A 12 kg machine is carried in one hand by a handle that stands on its thin sheet cover. This bracket lies under the cover and takes the load to the drive's frame. Measure in mm from the middle of the handle's foot, x right and y back.

- Handle: foot 25 wide (x) and 124 long (y). Two M4 screws come down through the cover at y ±54.
- Frame plate: its top edge spans x 19.5 to 31.5. Three M4 screws enter it from above at x 25.5, y −28, 0 and 28. Its seat is milled to whatever height suits the bracket.
- The cover lies flat on the bracket, so nothing may stand above it.
- A gearhead lies below, left of x 5.5, with its top 4.8 under the cover.
- The machine's mass centre is about 40 left of the handle, so it hangs tilted.
- Dry rooms; 1,500 brackets a year.

With 4.8 mm between cover and gearhead, the bracket has to be a flat plate. 4 mm of S235 leaves 0.8 mm of air. It is laser-cut, drilled and tapped in a jig, and zinc-plated.

The thickness also suits the screws. The handle's M4 screws get 4 / 0.7 = 5.7 turns of thread. The frame screws' heads sink into 9.2 mm countersinks and end just below the surface, so the cover lies flat.

Strength is not the limit. Held level, the machine pulls 118 N at its mass centre, 40 + 25.5 = 65.5 mm from the frame screws, or 7.7 N m. Across that row about 70 mm of width remains between the countersinks, which gives 7,700 × 6 / (70 × 4²) = 41 N/mm². That leaves plenty for a jerk.

The plate reaches 2 mm past the handle's foot at both ends and on the left, so the cover is clamped between flat faces. From there it narrows toward the three frame screws.

CAD program (CadQuery, mm):

```python
"""Handle bracket."""

import cadquery as cq

HANDLE_AT = (-43.5, 87)
HANDLE_L = 124
HANDLE_W = 25
HANDLE_PITCH = 108
HANDLE_SCREW = 4
BRACKET_T = 4
BRACKET_RIM = 2
BRACKET_EDGE = 9
BRACKET_PITCH = 28
BRACKET_SINK = 9.2
FRAME_T, FRAME_GAP = 12, 24
FRAME_HALF = FRAME_GAP / 2 + FRAME_T
CLEAR = {2: 2.4, 3: 3.4, 4: 4.5, 5: 5.5, 6: 6.6}


def plus(a, b):
    return (a[0] + b[0], a[1] + b[1])


BRACKET_SCREWS = [(FRAME_T / 2 - FRAME_HALF - HANDLE_AT[0], k * BRACKET_PITCH) for k in (-1, 0, 1)]  # from the handle's middle

under, seat = plus((HANDLE_W / 2, HANDLE_L / 2), (BRACKET_RIM, BRACKET_RIM)), plus(BRACKET_SCREWS[-1], (BRACKET_EDGE, BRACKET_EDGE))
back = [seat, under, (-under[0], under[1])]
bracket = (
    cq.Workplane("XY")
    .polyline([*back, *[(x, -y) for x, y in back[::-1]]])
    .close()
    .extrude(-BRACKET_T)
    .edges("|Z")
    .fillet(5)
)
bracket = (
    bracket.copyWorkplane(cq.Workplane("XY"))
    .rarray(1, HANDLE_PITCH, 1, 2)
    .hole(HANDLE_SCREW)
)
bracket = (
    bracket.copyWorkplane(cq.Workplane("XY"))
    .pushPoints(BRACKET_SCREWS)
    .cskHole(CLEAR[4], BRACKET_SINK, 90)
)

result = bracket
```
